The two front wheels of a driverless launch vehicle are steered by one actuator on the left. A rod behind the axle has to take the movement across to the right wheel.

- The steering arms' eyes stand 896 mm apart with the wheels straight.
- Each eye carries a bought rod end with a male M12 x 1.75 thread. The thread starts 22 mm from the eye's centre and ends at 54 mm. A 6 mm jam nut locks it.
- Toe must be adjustable at assembly.
- Greatest steering torque at a kingpin: 200 N m. At full lock the lever to the rod shrinks to 102 mm, so the rod sees 1,960 N in push or pull.
- Stones, water and salt from below.
- 10 a year.

A straight two-force member for ten vehicles a year is a length of round bar, sawn, drilled and tapped. Mild steel does, as the load is small.

The thread sets the diameter: M12 in a 20 mm bar leaves 4 mm of wall. Buckling is then no concern. Over 896 mm the limit is π² × 210,000 × 7,854 / 896² = 20 kN, ten times the load.

The bar is 824 mm long, so each rod end stands 36 mm from eye to bar. That holds the jam nut and leaves 18 mm of thread engaged, one and a half diameters. The threads are 30 mm deep in holes drilled to 38 mm, so a rod end can also go further in. Both are right-handed, so toe is set by taking off one rod end and turning it by half turns. The bar is powder-coated, with the threads masked.

CAD program (FreeCAD, mm):

```python
"""Track rod."""

import FreeCAD as App
import Part
from FreeCAD import Vector

KINGPIN_X = 470
TRACK_EYE = (-22, 140)

TRACK_X = KINGPIN_X + TRACK_EYE[0]
TRACK_ROD_D, TRACK_ROD_L, TRACK_TAP = 20, 2 * (TRACK_X - 36), (12, 30, 38)  # M12: thread depth, drilled depth

rod = Part.makeCylinder(TRACK_ROD_D / 2, TRACK_ROD_L, Vector(0, 0, -TRACK_ROD_L / 2))
for end in (1, -1):
    origin, inward = Vector(0, 0, end * TRACK_ROD_L / 2), Vector(0, 0, -end)
    rod = rod.cut(Part.makeCylinder(TRACK_TAP[0] / 2, TRACK_TAP[1], origin, inward))
    rod = rod.cut(Part.makeCylinder(5.1, TRACK_TAP[2], origin, inward))

result = rod
Part.show(result)
```
